Two hinged blades make up each rotor of a light folding drone; this one is for rotors that turn anticlockwise, seen from above.
- Datum: the pivot's seat on the motor. The pivot stands 5.2 mm from the motor's axis, with the other blade's pivot opposite.
- Pivot screw: shoulder 2.5 mm across and 1.7 mm long; head 3.8 mm across and 0.9 mm high. The blade must swing freely.
- The motor's top is 17 mm across and lies 1.2 mm below the seat.
- Folded, the blade passes under a ceiling 4.7 mm above the seat.
- Tip no more than 70 mm from the motor's axis.
- Lift: 0.39 N for the pair at about 6,200 rpm; top speed 8,600 rpm.
- It will strike furniture and fingers, and must not splinter.
- Fitters must tell it from the clockwise blade.
- Needed: 400,000 a year.

Striking things without splintering decides the material: PA6, which bends where a stiffer plastic would crack. It is injection moulded, with small flats at nose and tail where the mould parts.

The span is 62 mm, so the tip runs at 67.2 mm. The chord peaks at 16.5 mm. Pitch falls from 17° at 16 mm to 9.5° at the tip, because the air meets the outer blade faster. The raised leading edge reaches about 4.0 mm, under the 4.7 mm ceiling.

The 6.4 mm eye has a 2.7 mm bore and a sunk seat for the head, 1.55 mm up. Against the 1.7 mm shoulder that leaves 0.15 mm of end play, so tightening the screw cannot clamp the blade.

At 8,600 rpm a 0.82 g blade with its centre at about 33 mm pulls 0.00082 × 900² × 0.033 = 22 N. The eye's 7.8 mm² beside the bore sees 2.8 MPa on average. One pip marks the hand.

The part in build123d (millimetres):

```python
"""Blade A."""

import functools
import math
from build123d import *

DRAFT = 0.7
PIP_D = 1.2
PIP_PITCH = 2.2
EYE_D = 6.4
EYE_H = 2.5
EYE_BORE = 2.7
BLADE_PLAY = 0.15
SHOULDER_L = 1.7
PIVOT_HEAD_D = 3.8
BLADE_ROWS = [(1.5, 2.6, -2.6, 0, 1.6), (5, 3.7, -4.1, 7, 1.5), (10, 5.4, -6.4, 15, 1.25), (16, 6.7, -8.2, 17, 1.1), (24, 7.4, -9.1, 16, 1), (32, 7.4, -8.9, 14, 0.95),
              (40, 6.9, -8, 12.5, 0.9), (48, 5.8, -6.6, 11, 0.9), (55, 4.4, -5, 10, 0.9), (60.5, 3.1, -3.4, 9.5, 0.9), (62, 2.3, -2.4, 9.5, 0.9)]
BLADE_MID, BLADE_CAMBER = 1.4, 0.035
AEROFOIL = [(0, 0.22), (0.03, 0.55), (0.1, 0.83), (0.3, 1), (0.65, 0.9), (0.9, 0.7), (1, 0.36)]


def lean(height, draft=DRAFT):
    return abs(height) * math.tan(math.radians(draft))


def cone(at, d, z0, z1, draft=0):
    """A round of diameter d at z0, narrowing toward z1."""
    plane = Plane((at[0], at[1], z0), x_dir=(1, 0, 0), z_dir=(0, 0, math.copysign(1, z1 - z0)))
    if draft:
        return Solid.make_cone(d / 2, d / 2 - lean(z1 - z0, draft), abs(z1 - z0), plane)
    return Solid.make_cylinder(d / 2, abs(z1 - z0), plane)


def cut(solids):
    add(solids, mode=Mode.SUBTRACT)


def bosses(places, d, tip, root):
    """Bosses of diameter d at the tip, with draft to the root."""
    add([cone(at, d, tip, root, -1) for at in places])


def holes(places, d, mouth, floor, draft=0):
    cut([cone(at, d, mouth, floor, draft) for at in places])


def camber_point(row, share):
    """The camber line at a share of the chord behind the leading edge."""
    x, lead, trail, pitch, _ = row
    chord = lead - trail
    camber = BLADE_CAMBER * chord * min(pitch / 9, 1)
    return Vector(x, lead - share * chord, BLADE_MID + math.tan(math.radians(pitch)) * (0.5 - share) * chord + 4 * share * (1 - share) * camber)


def blade_section(row):
    """A round nose and a thin tail, each with a small land for the mould's parting."""
    upper, lower = ([camber_point(row, share) + Vector(0, 0, way * row[-1] * depth / 2) for share, depth in AEROFOIL] for way in (1, -1))
    return Face(Wire([Edge.make_spline(upper), Edge.make_line(upper[-1], lower[-1]), Edge.make_spline(lower[::-1]), Edge.make_line(lower[0], upper[0])]))


@functools.cache
def plain_blade():
    """Turns anticlockwise, seen from above."""
    with BuildPart() as blade:
        loft([blade_section(row) for row in BLADE_ROWS])
        add(cone((0, 0), EYE_D, 0, EYE_H))
        holes([(0, 0)], EYE_BORE, 0, EYE_H)
        holes([(0, 0)], PIVOT_HEAD_D + 0.4, SHOULDER_L - BLADE_PLAY, EYE_H)
    return blade.part


part = plain_blade()
first = (5, 0)
pips = 1
root = BLADE_MID + 0.3
tip = EYE_H + 0.3

with BuildPart() as piece:
    add(part)
    bosses([(first[0] + PIP_PITCH * k, first[1]) for k in range(pips)], PIP_D, tip, root)

result = piece.part
```
